This piece joins the four positive plates of one battery cell and passes their current through the partition to the next cell. Five per battery.

Datum: centre of its underside, x toward that partition, z up.
- Four plate lugs rise from below to z = 3, each 10 mm wide along y and 2 mm thick along x, at x = ±2.8 and ±8.5.
- The partition's face is at x = 13.1, leaning away by half a degree. It is PP, 1.7 mm thick.
- An 8 mm hole crosses the partition's middle at x = 14, z = 8 and rises away from this cell at 30 degrees. The neighbour's strap comes in from the far side; the two must fuse halfway and seal the hole against acid.
- The cell's other wall is at x = -13.1. Keep below z = 15.

It carries 310 A for 30 seconds, in acid mist and under vibration.

Lugs and strap must become one piece of metal, so I cast the strap round the fluxed lugs in their own alloy, upside down in an open mould. The bar is 14 x 5 mm: 310 / 70 = 4.4 A/mm². It covers the lug tips by 2 mm.

At the partition a tab rises to 14.5 mm, about 4.6 mm thick at its root and 4 at the tip, with rounded top corners and draft to leave the mould. It is cast flat. The welder's electrode then clamps it to the partition and sinks a dimple, about 6.4 mm across at its mouth. The lead pushed out of the dimple more than fills this side's half of the hole, so it packs tight before the current fuses it with the neighbour. About 2 mm of metal stays between dimple and partition.

Square to its axis the joint has 50 mm², or 6.2 A/mm², which is acceptable for seconds.

CAD program (OpenSCAD, mm):

```openscad
// Positive strap.

$fn = 96;

DRAFT = 0.5;
CELL_PITCH = 28;
PARTITION = 1.6;
FLOOR = 2.5;
CELL_L = CELL_PITCH - PARTITION;
SLOPE = tan(DRAFT);
SEAL_Z = 133.5;
POSITIVE_T = 1.8;
NEGATIVE_T = 1.3;
POSITIVES = 4;
LUG_W = 10;
LUG_GRIP = 3;
MAT_T = 1.45;
MAT_SQUEEZED = 1.05;  // by 28%, over the whole height of the plates
FAN = 2 * DRAFT / (2 * POSITIVES + 1);
PLATE_PITCH = POSITIVE_T + NEGATIVE_T + 2 * MAT_SQUEEZED;
FOLD_Z = FLOOR + 2 * MAT_T;
PLATE_Z = FOLD_Z + POSITIVE_T / 2;
POSITIVE_X = [for (i = [0 : POSITIVES - 1]) (i - (POSITIVES - 1) / 2) * PLATE_PITCH];
STRAP_Z = 118.5;
STRAP_END = 12.8;
STRAP_W = 14;
STRAP_T = 5;
STRAP_R = 0.5;
CAST_DRAFT = 1.5;
TAB_H = 14.5;
TAB_T = 4.6;
TAB_TIP = 4;
TAB_R = 4;
WELD_Z = 126.5;
WELD_D = 8;
WELD_GRIP = 0.08;
WELD_SLANT = 30;  // the holes are drilled in over the next partition, not punched square
DIMPLE_Z = 127.4;
DIMPLE_D = 6.6;
DIMPLE_FLOOR = 5.4;
DIMPLE_DEPTH = 2.5;
TAB_FACE = CELL_L / 2 - (SEAL_Z - STRAP_Z) * SLOPE;
CAST_SLOPE = tan(CAST_DRAFT);
LUG_TOP = STRAP_Z + LUG_GRIP - PLATE_Z;

// The foot of the plate x off its cell's middle: the stack fans out with the cell's draft
module standing(x) {
    translate([x, 0, PLATE_Z])
        rotate([0, FAN * 2 * x / PLATE_PITCH, 0])
            children();
}

// The wedge between the two faces of a plate, standing on its foot
module plate_room(thickness, width) {
    foot = thickness / 2;
    top = foot + LUG_TOP * tan(FAN / 2);
    rotate([90, 0, 0])
        linear_extrude(width, center = true)
            polygon([[-foot, 0], [foot, 0], [top, LUG_TOP], [-top, LUG_TOP]]);
}

// Side view of the strap, rounded at its end and at the root of the tab
module strap_side(foot, lean) {
    tip = foot + TAB_H * lean;
    round_z = STRAP_T - STRAP_R;
    round_x = round_z * CAST_SLOPE - STRAP_END + STRAP_R / cos(CAST_DRAFT);
    steps = 24;
    offset(r = -STRAP_R) offset(delta = STRAP_R)
        polygon(concat(
            [[-STRAP_END, 0], [foot, 0], [tip, TAB_H], [tip - TAB_TIP, TAB_H],
             [foot + STRAP_T * lean - TAB_T, STRAP_T]],
            [for (i = [0 : steps])
                let (a = 90 + (90 - CAST_DRAFT) * i / steps)
                [round_x + STRAP_R * cos(a), round_z + STRAP_R * sin(a)]]
        ));
}

// End view of the strap; it runs on below z = 0 to keep the foot's corners sharp
module strap_end() {
    below = 2 * TAB_R;
    bottom = STRAP_W / 2 + below * CAST_SLOPE;
    top = STRAP_W / 2 - TAB_H * CAST_SLOPE;
    offset(r = TAB_R) offset(delta = -TAB_R)
        polygon([[-bottom, -below], [bottom, -below], [top, TAB_H], [-top, TAB_H]]);
}

// Strap with a flat tab, whose face rises from x = foot
module tab_strap(foot, lean) {
    intersection() {
        rotate([90, 0, 0])
            linear_extrude(2 * STRAP_W, center = true)
                strap_side(foot, lean);
        rotate([90, 0, 90])
            linear_extrude(2 * CELL_L, center = true)
                strap_end();
    }
}

// The electrode clamps the tab on the partition and sinks a dimple; that lead packs the hole
module welded_strap(slant) {
    difference() {
        union() {
            tab_strap(TAB_FACE, SLOPE);
            translate([CELL_PITCH / 2, 0, WELD_Z - STRAP_Z])
                rotate([0, 90 + slant, 0])
                    cylinder(h = WELD_D, d = WELD_D + WELD_GRIP, center = true);
        }
        // where it fuses with the next cell's
        translate([CELL_PITCH / 2, -STRAP_W / 2, 0])
            cube([WELD_D, STRAP_W, TAB_H]);
        translate([TAB_FACE - TAB_T, 0, DIMPLE_Z - STRAP_Z])
            rotate([0, 90, 0])
                cylinder(h = DIMPLE_DEPTH, d1 = DIMPLE_D, d2 = DIMPLE_FLOOR);
    }
}

difference() {
    welded_strap(-WELD_SLANT);
    for (x = POSITIVE_X)
        translate([0, 0, -STRAP_Z])
            standing(x)
                plate_room(POSITIVE_T, LUG_W);
}
```
